- Joins a camera head's pan actuator to the top of its mast tube. The head must come off the tube for service.
- Datum: the actuator's output face, on the axis; z up.
- Actuator: output 26 mm across, four M3 threads 7 mm deep on an 18 mm circle, 7 mm cable bore. Its case, 34 mm in diameter, turns with the head and begins at z 3.
- Mast tube: 32 mm outside, 29 mm bore, end at z -8. Two opposite 4.5 mm holes lie 11 mm below that end.
- The head's leads come up inside the tube.
- Loads: 4.8 N·m of pan torque; about 1 kg at 150 mm when the mast lies flat.
- Rain, -20 to +60 °C; 100 a year.

A round part between a tube and a round flange is turned from 6061 bar, then drilled. A 28.75 mm spigot, 22 mm long, slides into the tube with 0.25 mm of play, since drawn bores vary and the joint must come apart. The collar is 36 mm across, so it covers the tube's end. Bare metal doesn't seal it: rain would creep under the collar and the cross screws' heads, and through the play to the leads. It would also creep between the actuator's output and the collar, into the M3 holes and the bore. So all three seats are bedded in a sealing compound that doesn't set from -20 to +60 °C, and the joint still comes apart. The compound carries no load and isn't drawn. Each time the head comes off the tube, the collar's seat and the cross screws' heads are wiped and get fresh compound.

Two M4 cross threads hold the tube. At the spigot's surface the pan torque loads each with 4.8/(2 × 0.0144) = 167 N.

The four M3 holes run the full 30 mm, so the screws go in from the spigot's end and their heads are hidden in the tube. They stand at 45° to the cross threads, which pass between them with 2.7 mm of metal. A 10 mm bore takes the leads.

The model, in FreeCAD:

```python
"""Pan foot. Tops the mast tube and carries the pan actuator's output."""

from math import cos, radians, sin

import FreeCAD as App
import Part
from FreeCAD import Vector

METRIC = {2: (0.4, 1.6, 2.4), 2.5: (0.45, 2.05, 2.9), 3: (0.5, 2.5, 3.4), 4: (0.7, 3.3, 4.5), 5: (0.8, 4.2, 5.5),
          6: (1, 5, 6.6), 8: (1.25, 6.8, 9), 12: (1.75, 10.2, 12.5)}
LEAD_IN = 0.5
TUBE_D = 32
TUBE_WALL = 1.5
SPIGOT_L = 22
COLLAR_STEP = 2
TUBE_PLAY = 0.25  # off a spigot, for the scatter of a drawn tube's bore
SERVO_PCD = 18
X = Vector(1, 0, 0)
Z = Vector(0, 0, 1)


def polar(r, angle):
    return r * cos(radians(angle)), r * sin(radians(angle))


def ring(pcd, count, z, start=0):
    return [App.Placement(Vector(*polar(pcd / 2, start + 360 * k / count), z), App.Rotation()) for k in range(count)]


def radial(d, z, angles):
    return [App.Placement(Vector(*polar(d / 2, a), z), App.Rotation(Z, Vector(*polar(1, a), 0))) for a in angles]


def turned(profile):
    """Revolves (diameter, z) corners about z; a third number breaks that corner."""
    corners = [Vector(p[0] / 2, 0, p[1]) for p in profile]
    points = []
    for k, p in enumerate(profile):
        here, beside = corners[k], (corners[k - 1], corners[(k + 1) % len(corners)])
        points += [here + (other - here).normalize() * p[2] for other in beside] if len(p) > 2 else [here]
    section = Part.Face(Part.makePolygon(points + [points[0]]))
    return section.revolve(Vector(0, 0, 0), Z, 360)


def drill(shape, places, d, depth):
    hole = Part.makeCylinder(d / 2, depth, Vector(0, 0, -depth))
    return shape.cut([hole.transformed(place.toMatrix()) for place in places])


def clear(shape, places, size, depth):
    return drill(shape, places, METRIC[size][2], depth)


def tap(shape, places, size, depth):
    return drill(shape, places, size, depth)


def tube_screws(end, d=TUBE_D):
    """The two cross screws of a tube whose end lies at that place, with z into the tube."""
    return [end * place for place in radial(d, SPIGOT_L / 2, (90, 270))]


NECK_HALF = TUBE_D / 2 + COLLAR_STEP
PAN_FOOT_L = 8
PAN_FOOT_END = App.Placement(Vector(0, 0, -PAN_FOOT_L), App.Rotation(X, 180))
# The collar's seats on tube and actuator, and the cross screws' heads, are bedded in a compound that doesn't set; it isn't drawn

spigot, end = TUBE_D - 2 * TUBE_WALL - TUBE_PLAY, -PAN_FOOT_L - SPIGOT_L
foot = turned([(10, end), (spigot, end, LEAD_IN), (spigot, -PAN_FOOT_L), (2 * NECK_HALF, -PAN_FOOT_L, LEAD_IN), (2 * NECK_HALF, 0, 2), (10, 0)])
foot = clear(foot, ring(SERVO_PCD, 4, 0, 45), 3, -end)
foot = tap(foot, tube_screws(PAN_FOOT_END), 4, 12)

result = foot
Part.show(result)
```
